- The frame of a palm-sized racing quadcopter; it carries everything else. 25,000 a year.
- Datum: craft centre, x left, y rearward.
- Motors, 14.1 mm across, stand on top at (±31.1, ±31.1). Each takes four M2 screws from below, on a 9 mm circle, at 0, 90, 180 and 270 degrees to x. Keep clear of the shaft end.
- Boards 32 mm square, turned 45 degrees, stand above on M3 countersunk screws (90 degrees, head 5.6) from below at (0, ±17.7) and (±17.7, 0). A battery slides past underneath, so no head may stand out.
- Camera posts: M2 screws at (±18, -29).
- Battery holder below: 2.2 mm screws from above at (±11.8, 1) and (±11.8, 19); pegs 2.2 mm across, 1.6 high, at (±11.8, -10).
- The camera hood's rear face lies at y = -22.0 at the top of the plate, x from -8 to 4. Back it against frontal blows. Ahead of that face the camera itself, 18.6 wide and centred, rises past the plate and needs room.
- A receiver 17 x 3.4 mm is taped on top at y = 23.3.
- 100 N up or down at any motor, held at the centre: no lasting bend.

The arm load settles the material. I choose 2 mm aluminium 7075-T6. The arms taper from 9.6 mm at the centre to 5.8 at the motor. Beside the arch at the nose a front arm is 9.7 wide and 22 from the load, so 100 N gives 340 MPa against a yield near 500.

The plate is routed from sheet in one set-up, underside up, then tumbled and anodised black. Its inside corners are rounded for the cutter.

The motor pads are 12.4 across, which leaves 0.6 mm outside the screw holes; a 4 mm hole frees the shaft end. The countersinks are 6.4 across and 1.6 deep. A standard M3 head is up to 1.65 high with its rim, and in a 5.8 countersink it would stand up to 0.25 out toward the battery. At 6.4 the heads sit flush, and 0.4 of straight hole is left, with a 0.3 rim at the plate's left and right corners.

Under the boards the outline follows their turned square, with four 5 mm windows to save weight. The nose ends at y = -21.8, 0.2 behind the hood, and catches it before its fixings take the blow. The tail runs to 25.5 to carry the receiver.

The part in FreeCAD (millimetres):

```python
"""Main plate."""

import math
import FreeCAD as App
import Part
from FreeCAD import Vector

M2_CLEAR = 2.2
M3_CLEAR = 3.2
COUNTERSINK_D = 6.4  # sinks the whole M3 head, up to 1.65 high with its rim
TAPPING_CLEAR = 2.4
WHEELBASE = 88
ARM = WHEELBASE / 2
ARM_ANGLES = (225, 315, 45, 135)  # front right, front left, rear left, rear right
MOTOR_XY = ARM * math.cos(math.radians(45))
PLATE_T = 2
ARM_ROOT_W, ARM_TIP_W = 9.6, 5.8
PAD_R = 6.2
LUG_X, LUG_Y, LUG_R = 18, -29, 3
NOSE_Y = -19.2
BUTT_Y, BUTT_W, BUTT_R = -21.8, 10.4, 1  # the plate's nose stands behind the camera's hood and takes a blow on the lens
TAIL_Y = 25.5
ARCH_R, NECK_R, BLEND_R = 6, 2.2, 4
MOTOR_PCD, MOTOR_RELIEF = 9, 4
WINDOW_W, WINDOW_R, WINDOW_PITCH = 5, 2, 8  # four lightening windows under the stack
FIXING_X, FIXING_YS, PEG_Y = 11.8, (1, 19), -10  # the battery holder's screws and pegs
STACK_TURN = -45
STACK_PITCH = 25
STACK_R = STACK_PITCH / math.sqrt(2)
BOARD_W, BOARD_R = 32, 3.5

Z = Vector(0, 0, 1)


def polar(r, angle):
    return r * math.cos(math.radians(angle)), r * math.sin(math.radians(angle))


MOTORS = [polar(ARM, a) for a in ARM_ANGLES]
MOTOR_HOLES = [polar(MOTOR_PCD / 2, a) for a in (0, 90, 180, 270)]
STACK_HOLES = [polar(STACK_R, a) for a in (270, 90, 0, 180)]  # front, rear, left, right
LUGS = [(-LUG_X, LUG_Y), (LUG_X, LUG_Y)]
FIXINGS = [(side * FIXING_X, y) for y in FIXING_YS for side in (-1, 1)]
PEGS = [(-FIXING_X, PEG_Y), (FIXING_X, PEG_Y)]
WINDOWS = [polar(WINDOW_PITCH / math.sqrt(2), a) for a in (0, 90, 180, 270)]


def upright_edges(shape):
    return [e for e in shape.Edges
            if len(e.Vertexes) == 2 and abs(e.Vertexes[0].Z - e.Vertexes[1].Z) > PLATE_T / 2]


def corners(shape, *places):
    """The upright edges nearest to these places and to their mirror images in x."""
    edges = upright_edges(shape)
    return [min(edges, key=lambda e: math.hypot(e.CenterOfMass.x - side * x, e.CenterOfMass.y - y))
            for x, y in places for side in (-1, 1)]


def prism(*points):
    points = [Vector(x, y, 0) for x, y in points]
    return Part.Face(Part.makePolygon(points + points[:1])).extrude(Z * PLATE_T)


def rounded_square(width, radius):
    box = Part.makeBox(width, width, PLATE_T, Vector(-width / 2, -width / 2, 0))
    return box.makeFillet(radius, upright_edges(box)).rotated(Vector(), Z, STACK_TURN)


def hole(diameter, x, y):
    return Part.makeCylinder(diameter / 2, PLATE_T + 2, Vector(x, y, -1))


def half_web():
    """The web on the +x side, with its lug and its half of the arch."""
    arch_x = LUG_X - LUG_R
    lug = Vector(LUG_X, LUG_Y, 0)
    motor = Vector(MOTOR_XY, -MOTOR_XY, 0)
    lug_start = Vector(arch_x, LUG_Y, 0)
    lug_end = lug + (motor - lug).normalize() * LUG_R
    arch_centre = Vector(arch_x - ARCH_R, NOSE_Y - ARCH_R, 0)
    arch_start = arch_centre + Vector(0, ARCH_R, 0)
    arch_middle = arch_centre + Vector(*polar(ARCH_R, 45), 0)
    arch_end = arch_centre + Vector(ARCH_R, 0, 0)
    sides = Part.makePolygon([lug_end, motor, Vector(), Vector(0, NOSE_Y, 0), arch_start])
    outline = Part.Wire(sides.Edges + [
        Part.Arc(arch_start, arch_middle, arch_end).toShape(),
        Part.LineSegment(arch_end, lug_start).toShape(),
        Part.Arc(lug_start, Vector(LUG_X, LUG_Y - LUG_R, 0), lug_end).toShape(),
    ])
    return Part.Face(outline).extrude(Z * PLATE_T)


def plate_blank():
    web = half_web()
    butt = [(BUTT_W / 2, BUTT_Y), (BUTT_W / 2 + NOSE_Y - BUTT_Y, NOSE_Y)]
    parts = [
        web,
        web.mirror(Vector(), Vector(1, 0, 0)),
        prism((0, 0), (TAIL_Y, TAIL_Y), (-TAIL_Y, TAIL_Y)),
        prism(*butt, (0, 0), *[(-x, y) for x, y in reversed(butt)]),
    ]
    arm = prism((0, -ARM_ROOT_W / 2), (ARM, -ARM_TIP_W / 2), (ARM, ARM_TIP_W / 2), (0, ARM_ROOT_W / 2))
    pad = Part.makeCylinder(PAD_R, PLATE_T, Vector(-ARM, 0, 0))  # its seam faces the hub, inside the arm
    for angle in ARM_ANGLES:
        parts.append(arm.rotated(Vector(), Z, angle))
        parts.append(pad.rotated(Vector(), Z, angle + 180))
    blank = rounded_square(BOARD_W, BOARD_R).multiFuse(parts).removeSplitter()

    blank = blank.makeFillet(BUTT_R, corners(blank, butt[0]))
    root = polar(BOARD_W / 2 + 0.5, 30)
    pad = (MOTOR_XY - 2, MOTOR_XY - PAD_R)
    blank = blank.makeFillet(BLEND_R, corners(blank, root, (root[0], -root[1]), pad, (pad[0], -pad[1])))
    necks = corners(blank, (LUG_X + LUG_R, LUG_Y), (MOTOR_XY - PAD_R, LUG_Y - 1), butt[1], pad[::-1], (TAIL_Y - ARM_TIP_W, TAIL_Y))
    return blank.makeFillet(NECK_R, necks)


plate = plate_blank()

window = rounded_square(WINDOW_W, WINDOW_R)
cuts = [window.translated(Vector(x, y, 0)) for x, y in WINDOWS]
for mx, my in MOTORS:
    cuts.append(hole(MOTOR_RELIEF, mx, my))
    cuts += [hole(M2_CLEAR, mx + x, my + y) for x, y in MOTOR_HOLES]
cuts += [hole(M2_CLEAR, x, y) for x, y in LUGS]
cuts += [hole(TAPPING_CLEAR, x, y) for x, y in FIXINGS + PEGS]
cuts += [hole(M3_CLEAR, x, y) for x, y in STACK_HOLES]
plate = plate.cut(cuts)

# 90 degree countersinks, open at the underside
plate = plate.cut([Part.makeCone(COUNTERSINK_D / 2, 0, COUNTERSINK_D / 2, Vector(x, y, 0)) for x, y in STACK_HOLES])

result = plate
Part.show(result)
```
